- Holds one side of the 19-inch patch panels in the fixed part of a wall cabinet: 12 units, about 1 kg each.
- Datum: cabinet's centre line, and the inner face of the back wall.
- Panels follow EIA-310: columns of 9.5 squares 465.1 apart, three per 44.45 unit, at least 450 clear between left and right rails. Panels go in from the front.
- Panels reach 50 behind their ears. Heads of wall anchors stand behind the outermost units, on plates 4.76 thick that lie on the back wall.
- Side wall's inner face: 298.5 from the centre line. Along it, 600 of height is free.
- Anchors at 215 from the centre line are tightened from the front with a 13 mm socket.
- Two per cabinet, 6,000 a year. Indoors.

The panels are light, so 1.52 DC01 is enough, and the work lies in the hole pattern. A turret punch makes the 36 squares, and one fold makes the angle.

The face is 73 wide. It runs from the side wall to 225.5 from the centre line, which leaves 451 between the two rails. The same edge stays 10.5 clear of the anchors' axes, so the socket passes. A 20 mm flange along the outer edge gives the lap for welding to the side wall.

The rail is 550 long, for 533.4 of units. Its ear face is set 70 in front of the back wall, which leaves 20 beyond the panels for cables. At the anchors the plates take 4.76 of that, and the other 15.2 is enough for an M8 head and washer, about 7 high.

A 5 x 2.5 slot marks each unit, so that a fitter can count. The pattern is the same from either end, and one part serves left and right.

The model, in FreeCAD:

```python
"""Shallow rail.

X runs outward from the inner edge, 225.5 from the cabinet's centre line.
Y runs forward from the rear face, 68.5 in front of the back wall; the ear face is at Y = T.
Z counts from the middle of the rail's length.
"""

import FreeCAD as App
import Part
from FreeCAD import Vector

WIDTH = 600
HALF = WIDTH / 2
T = 1.52
BEND_R = 1.5
U, UNITS, COLUMNS, CLEAR, SQUARE = 44.45, 12, 465.1, 451, 9.5
IN_UNIT, MARK_L, MARK_W, MARK_X = 15.875, 5, 2.5, 18.5
COLUMN_X = (COLUMNS - CLEAR) / 2
SHALLOW_L = 550
SHALLOW_W, SHALLOW_H = HALF - T - CLEAR / 2, 20

unit_z = [(i - (UNITS - 1) / 2) * U for i in range(UNITS)]
squares = [(COLUMN_X, z + dz) for z in unit_z for dz in (-IN_UNIT, 0, IN_UNIT)]
marks = [(MARK_X, z) for z in unit_z]


def long_edge(shape, x, y):
    """The edge along Z whose middle is at (x, y, 0)."""
    return min(shape.Edges, key=lambda e: e.CenterOfMass.distanceToPoint(Vector(x, y, 0)))


def slot(x, z):
    """A round-ended slot along X, through the sheet."""
    r = MARK_W / 2
    h = MARK_L / 2 - r
    a, b = Vector(x - h, 0, z - r), Vector(x + h, 0, z - r)
    c, d = Vector(x + h, 0, z + r), Vector(x - h, 0, z + r)
    wire = Part.Wire([
        Part.LineSegment(a, b).toShape(),
        Part.Arc(b, Vector(x + h + r, 0, z), c).toShape(),
        Part.LineSegment(c, d).toShape(),
        Part.Arc(d, Vector(x - h - r, 0, z), a).toShape(),
    ])
    return Part.Face(wire).extrude(Vector(0, T, 0))


# The folded sheet: an L section, rounded inside and outside the bend
section = [
    (0, 0),
    (SHALLOW_W, 0),
    (SHALLOW_W, SHALLOW_H),
    (SHALLOW_W - T, SHALLOW_H),
    (SHALLOW_W - T, T),
    (0, T),
]
points = [Vector(x, y, -SHALLOW_L / 2) for x, y in section]
angle = Part.Face(Part.makePolygon(points + points[:1])).extrude(Vector(0, 0, SHALLOW_L))
angle = angle.makeFillet(BEND_R, [long_edge(angle, SHALLOW_W - T, T)])
angle = angle.makeFillet(BEND_R + T, [long_edge(angle, SHALLOW_W, 0)])

# Square holes and unit marks
holes = [
    Part.makeBox(SQUARE, T, SQUARE, Vector(x - SQUARE / 2, 0, z - SQUARE / 2))
    for x, z in squares
]
slots = [slot(x, z) for x, z in marks]

result = angle.cut(holes + slots)
Part.show(result)
```
